A fuel cap is shut by a quarter turn. A piece under it must catch below the filler's lip, pull the seal tight and click into place. Datum: the cap's axis, at the lip's top face, cap shut.
- Lip: steel, 1 mm thick, round a 56 mm mouth. Two wide notches, 65.8 mm across, let the piece in. A quarter turn on, two notches 13.4 mm wide receive it.
- Seal: soft foam, 4 mm thick, to be held squeezed by 1.3 mm.
- Cap: a 9 mm post ends 0.4 mm below the datum and takes a 4.2 mm tapping screw. A slot 24.4 mm wide turns the piece.
- Below: a strainer's tabs begin 6 mm under the datum.
- Petrol vapour, and many openings. 20,000 a year.

Stainless spring steel 301, 0.8 mm thick, resists the vapour and keeps its shape after many openings. The strip is 61 mm long, so each end reaches 2.5 mm under the lip, and just under 24 mm wide, to fit the cap's slot.

Across its width it has a flat crest of 10 mm and a slope of 20 degrees on each side. The slopes drop 2.5 mm. The latch needs 1.9 mm of that: 1.3 mm for the seal's squeeze and 0.6 mm to pass the crest under the lip. So the leading edge starts 0.6 mm clear of the lip. In the narrow notch the crest rises 0.6 mm and the notch's edges rest on the slopes, which hold the cap both ways.

The corners are cut by 3 mm, which leaves about 1 mm to the wide notches. Bends have a 3.2 mm inside radius, four times the thickness, so the hard strip doesn't crack in the progressive die. One 4.5 mm hole takes the screw.

The model, in FreeCAD:

```python
"""Cap latch. Its origin is on the cap's axis at the crest's top, 0.4 mm below the lip's top face when shut; z points up."""

import math

import FreeCAD as App
import Part
from FreeCAD import Vector

CLEAR = {4: 4.5, 5: 5.5, 6: 6.6, 8: 9}  # holes for bolts
LATCH_L = 61
LATCH_W = 24
LATCH_T = 0.8
LATCH_FLAT = 10
LATCH_SLOPE = 20
LUG_DROP = 6

LATCH_RAMP = (LATCH_W - 0.4 - LATCH_FLAT) / 2 * math.tan(math.radians(LATCH_SLOPE))
LATCH_RADIUS = 4 * LATCH_T  # inside the bends


def long_edges(shape, z):
    """Edges that run the latch's full length at height z."""
    return [
        e
        for e in shape.Edges
        if abs(e.Length - LATCH_L) < 1e-4 and abs(e.CenterOfMass.z - z) < 1e-4
    ]


# Half of the sheet's section as (y, z), with sharp bends and square-cut ends
slope = math.radians(LATCH_SLOPE)
bend = LATCH_T / 2 * math.tan(slope / 2)
end_y, end_z = LATCH_W / 2 - 0.2, -LATCH_T / 2 - LATCH_RAMP
dy, dz = LATCH_T / 2 * math.sin(slope), LATCH_T / 2 * math.cos(slope)
half = [
    (LATCH_FLAT / 2 + bend, 0),
    (end_y + dy, end_z + dz),
    (end_y - dy, end_z - dz),
    (LATCH_FLAT / 2 - bend, -LATCH_T),
]

section = half + [(-y, z) for y, z in reversed(half)]
points = [Vector(-LATCH_L / 2, y, z) for y, z in section]
latch = Part.Face(Part.makePolygon(points + points[:1])).extrude(Vector(LATCH_L, 0, 0))
latch = latch.makeFillet(LATCH_RADIUS + LATCH_T, long_edges(latch, 0))
latch = latch.makeFillet(LATCH_RADIUS, long_edges(latch, -LATCH_T))

outline = Part.makeBox(
    LATCH_L, LATCH_W, LUG_DROP, Vector(-LATCH_L / 2, -LATCH_W / 2, -LUG_DROP)
)
corners = [e for e in outline.Edges if abs(e.Length - LUG_DROP) < 1e-4]
outline = outline.makeChamfer(3, corners)

hole = Part.makeCylinder(CLEAR[4] / 2, 2 * LUG_DROP, Vector(0, 0, -LUG_DROP))

result = latch.common(outline).cut(hole)
Part.show(result)
```
